- Carries one cup arm of a glass lifter along a crossbeam, so the operator can shift the arm 50 mm either way and clamp it.
- Datum: the beam's centre line.
- The beam is a 50 mm square tube with 6 mm outside corners. It may measure 50.5 mm and has 0.08 mm of powder coat on each face.
- The arm is welded on below; its flat top lies 30 mm under the datum.
- An M10 clamp screw comes in horizontally from behind, at mid-length, and presses on the beam. Its thread is in a separate boss, 24 mm in diameter and 17 mm long, welded on the sleeve's rear wall.
- Load: 1.5 kN downward and up to 970 N m about the beam's axis.
- Needed: 200 a year.

A square tube around a square beam takes the 970 N m by its shape, so the clamp only has to stop sliding and rattle. I saw 50 mm lengths of S355 tube, 60 mm outside, which puts the underside on the arm.

The largest coated beam is 50.5 + 0.16 = 50.66 mm. Raw tube bores vary too much for that, and welding the arm on pulls them further. So the bore is milled after welding, from both ends, to 50.8 mm with 5.4 mm corners, tighter than the beam's 6 mm. The wall left is 4.6 mm. The bore is masked when the arm is powder coated: 0.08 mm on each face would leave 50.64 mm, too tight for the largest beam.

On a nominal coated beam the 0.64 mm of play over 50 mm of length lets the arm swing about 0.7°. The clamp screw takes that out by pushing the beam against the front wall. Its 11 mm hole is drilled straight through both walls in one pass, although the screw uses only the rear one.

CAD program (CadQuery, mm):

```python
"""Sleeve. Origin on the beam's centre line, at mid-length; x to the back, y up, z along the beam."""

import cadquery as cq

SLEEVE = 60
SLEEVE_R = 10
SLEEVE_L = 50
SLEEVE_HOLE = 11
SLEEVE_BORE, SLEEVE_CORNER = 50.8, 5.4  # milled to size: it passes the largest coated beam

bore = cq.Workplane("XY").box(SLEEVE_BORE, SLEEVE_BORE, SLEEVE_L).edges("|Z").fillet(SLEEVE_CORNER)
screw_hole = cq.Workplane("YZ").circle(SLEEVE_HOLE / 2).extrude(SLEEVE / 2, both=True)

sleeve = (
    cq.Workplane("XY")
    .box(SLEEVE, SLEEVE, SLEEVE_L)
    .edges("|Z")
    .fillet(SLEEVE_R)
    .cut(bore)
    .cut(screw_hole)  # the clamp screw passes the rear wall
)

result = sleeve
```
